- Closes the top of a cable box on a welding robot's turret, against dust and spatter (IP50). It comes off for work on the cables.
- Datum: the turret's axis, x forward, y to the left. The box's machined rim is level.
- Rim: outer corners near (-228, -55), (-135, -140), (-100, -140), (-100, 128) and (-228, 128) mm. The machined top ends at x = -96.
- M4 threads in the rim: (-218, -54), (-218, 35), (-218, 118), (-133, -130), (-109, 118), (-109, 35).
- A plastic conduit clamp lies flush in the rim, with an M4 thread at (-107, -90). The lid must hold it down.
- A steel stand is bolted to the wall at y = 128 and rises past the lid.
- Load: handling only. The rim is bedded on liquid gasket.
- 400 a year.

A flat lid on a machined rim needs no bends, so it is laser-cut from 2 mm S235 sheet with no tool to pay for. Paint keeps it from rusting.

The outline follows the box, slanted side included, so that the rim is covered. It stops at y = 127, 1 mm short of the stand, and the lid lifts straight off without touching it. The front edge is at x = -98, inside the machined top. The corners are rounded to 4 mm for the hands that take it off.

Seven 4.5 mm holes match the M4 threads. The seventh pulls the conduit clamp up against the lid, so the clamp needs no bracket of its own. That screw does not press the lid on the rim. The six that do are at most 167 mm apart, the longest span being the one past the clamp. There the liquid gasket fills what gap the 2 mm sheet leaves and sets in it, which is enough against dust.

CAD program (build123d, mm):

```python
"""Turret lid."""

from collections import namedtuple
from build123d import *

CLEAR = {3: 3.4, 4: 4.5, 5: 5.5, 6: 6.6, 8: 9, 10: 11, 12: 13.5, 14: 15.5, 16: 18}  # ISO 273, medium; M16 has 0.5 more
Holes = namedtuple("Holes", "face points d depth fine", defaults=[0])


def shape(points):
    """A face through corners (x, y) or (x, y, radius)."""
    face = Face(Wire.make_polygon([p[:2] for p in points]))
    for x, y, radius in (p for p in points if len(p) > 2 and p[2]):
        face = face.fillet_2d(radius, [face.vertices().sort_by_distance((x, y, 0))[0]])
    return face if face.normal_at().Z > 0 else -face


def disc(d, about=(0, 0)):
    return Pos(*about) * Face(Wire.make_circle(d / 2))


CHEST_X0, CHEST_X1, CHEST_NEAR, CHEST_FAR, CHEST_TOP = -228, -100, -140, 128, 330  # the cable box
CHEST_CUT = [(CHEST_X0, -55), (-135, CHEST_NEAR)]  # its slanted side
CHEST_LID_TAPS = Holes(Pos(0, 0, CHEST_TOP), [(-218, -54), (-218, 35), (-218, 118), (-133, -130), (-109, 118), (-109, 35)], 4, 10)
LID_T = 2


def pierced(outline, *holes):
    """A flat with round holes, each (diameter, places)."""
    return outline - [disc(d, p) for d, points in holes for p in points]


CLAMP_SCREW = (CHEST_X1 - 7, -90)


def turret_lid_flat():
    outline = shape([(*CHEST_CUT[0], 4), (*CHEST_CUT[1], 4), (CHEST_X1 + 2, CHEST_NEAR, 4), (CHEST_X1 + 2, CHEST_FAR - 1, 4), (CHEST_X0, CHEST_FAR - 1, 4)])
    return pierced(outline, (CLEAR[4], CHEST_LID_TAPS.points + [CLAMP_SCREW]))


flat = turret_lid_flat()
thickness = LID_T

with BuildPart() as sheet:
    extrude(flat, amount=thickness, dir=(0, 0, 1))

result = sheet.part
```
